- Closes the rear of a tow tractor's frame and carries its hitch. 200 a year.
- Datum: floor, centreline, and the face on which the hitch plate lies.
- Hitch plate: 246 wide, from 60 above the floor upward, held by four M16 bolts 75 to each side, 90 and 150 above the floor.
- Side plates end 155 ahead of the face; their inner sides are 427 out.
- The deck's underside is at 185. Its edge runs 5 ahead of the face out to 332, then slants to 436 out, 144 ahead.
- A cable harness passes 170 left, 110 up, in a grommet for a 40 mm hole.
- Load: 5.4 kN rearward, 250 above the floor.
- Keep 45 mm clear of the floor.

The plate has to join two side plates, follow the deck's edge and give the hitch a flat seat. One strip of 15 mm S235, plasma cut and bent twice by 54°, does all three without a corner weld. It is 133 high, from 52 above the floor up to the deck, to which it is welded along its top edge.

The weakest section is the upper bolt row, 100 mm below the pull: 5.4 kN × 100 = 540 N·m. Beside the holes, 211 of the hitch plate's 246 mm remain, a section modulus of 211 × 15² / 6 = 7,900 mm³, which gives 68 MPa.

The inside bend radius is 26, about 1.7 times the thickness, so the plate bends cold without cracking. The four 17.5 holes and the 40 mm harness hole lie in the flat middle, well away from the bends, and are true to the hitch face.

CAD program (CadQuery, mm):

```python
"""Tail plate. x runs to the left from the centreline, y rearward and z up from the floor; the face on which the hitch plate lies is at y = 1320."""

import math
import cadquery as cq

SIDES = (-1, 1)
CLEAR = {3: 3.4, 4: 4.5, 5: 5.5, 6: 6.6, 8: 9, 10: 11, 12: 13.5, 16: 17.5}


def four(x, y, cx=0, cy=0):
    return [(cx + a * x, cy + b * y) for a in SIDES for b in SIDES]


HALF_WIDTH = 457
BAND_T, PACKER_T = 10, 5  # the bumper slides on with 5 of room a side, which packers fill at its bolts
GUARD_T = BAND_T + PACKER_T
PLATE = 20
SIDE_T = 15
FRAME_X = HALF_WIDTH - GUARD_T
INNER_X = FRAME_X - SIDE_T
FRAME_Z = 52
DECK_Z = 205
SIDE_REAR_Y = 1165
TAIL_Y, TAIL_T = 1320, 15
BEND_X, BEND_R = 325, 26  # inner face
BEND = math.atan2(TAIL_Y - TAIL_T - SIDE_REAR_Y, INNER_X - BEND_X)
TAIL_DUCT = (170, 110)
DUCT_D = 40
HITCH_BOLTS = four(75, 30, 0, 120)


def on_bend(r, angle):
    """The point at radius r about the centre of the bend, at an angle from the rearward direction."""
    x = BEND_X - BEND_R * math.tan(BEND / 2)
    y = TAIL_Y - TAIL_T - BEND_R
    return (x + r * math.sin(angle), y + r * math.cos(angle))


OUTER_R = BEND_R + TAIL_T

tail = (
    cq.Workplane("XY", origin=(0, 0, FRAME_Z))
    .moveTo(0, TAIL_Y - TAIL_T)
    .lineTo(*on_bend(BEND_R, 0))
    .threePointArc(on_bend(BEND_R, BEND / 2), on_bend(BEND_R, BEND))
    .lineTo(INNER_X, SIDE_REAR_Y)
    .lineTo(INNER_X + TAIL_T * math.sin(BEND), SIDE_REAR_Y + TAIL_T * math.cos(BEND))
    .lineTo(*on_bend(OUTER_R, BEND))
    .threePointArc(on_bend(OUTER_R, BEND / 2), on_bend(OUTER_R, 0))
    .lineTo(0, TAIL_Y)
    .close()
    .extrude(DECK_Z - PLATE - FRAME_Z)
    .mirror("YZ", union=True)
)

holes = (
    cq.Workplane("XZ", origin=(0, TAIL_Y, 0))
    .pushPoints(HITCH_BOLTS)
    .circle(CLEAR[16] / 2)
    .extrude(PLATE)
    .pushPoints([TAIL_DUCT])
    .circle(DUCT_D / 2)
    .extrude(PLATE)
)

result = tail.cut(holes)
```
